A 10 mm sensor cable runs along the top of a robot's forearm, close to the edge of a flat sheet cover, and it needs something to keep it from being knocked or slipping over that edge.

Take the cover's M8 screw as datum, with its top as height zero. The edge is 43 mm outboard of the screw, and the cover ends 36 mm behind it. An M5 screw with a nut is available 118 mm forward and 31 mm outboard. The M8 screw also holds a cable clip that will sit on your piece. It carries the cable 16 mm outboard of the screw, with its underside 2 mm above whatever the clip stands on. The only load is the cable and a careless hand, say 100 N. Coolant and chips fall on it. 300 a year.

An angle of sheet steel is enough: a floor under the cable and a lip beside it. DC01, 2.5 mm thick, is laser-cut and bent once, then powder-coated against coolant.

The angle is 173 mm long, from 35 mm behind the M8 screw to 138 mm ahead of it, so it takes in both screws. The floor is 62 mm wide and puts the lip almost exactly over the cover's edge.

The cable's top is 12 mm above the floor. The lip stands 18 mm overall, 15.5 above the floor, so a knock from the side meets the lip first. A 100 N push at the top of the lip gives 100 × 15.5 = 1.6 N·m, which spread along the bend is only about 9 MPa.

The holes are 9 and 5.5 mm, normal clearance for the two screws.

The model, in CadQuery:

```python
"""Cable rail. x runs outboard, -y forward, and z up from the cover's top; the M8 screw stands at x = 40, y = -562."""

import cadquery as cq

CLEAR = {3: 3.4, 4: 4.5, 5: 5.5, 6: 6.6, 8: 9, 10: 11, 12: 13.5, 16: 17.5}

POSTS = [(-960, 414), (-562, 414), (-203, 428)]
RAIL_SCREW = (71, -680)

t = 2.5
bend_radius = 1.2 * t  # inside
back = bend_radius + t  # from the outer corner to where the bend begins
x0, x1 = 22, 84
y0, y1 = -700, -527
height = 18

result = (
    cq.Workplane("XZ", origin=(0, y1, 0))
    .moveTo(x0, 0)
    .lineTo(x1 - back, 0)
    .tangentArcPoint((x1, back), relative=False)
    .lineTo(x1, height)
    .lineTo(x1 - t, height)
    .lineTo(x1 - t, back)
    .tangentArcPoint((x1 - back, t), relative=False)
    .lineTo(x0, t)
    .close()
    .extrude(y1 - y0)
    .copyWorkplane(cq.Workplane("XY"))
    .pushPoints([(40, POSTS[1][0])])
    .circle(CLEAR[8] / 2)
    .cutBlind(t + 1)
    .copyWorkplane(cq.Workplane("XY"))
    .pushPoints([RAIL_SCREW])
    .circle(CLEAR[5] / 2)
    .cutBlind(t + 1)
)
```
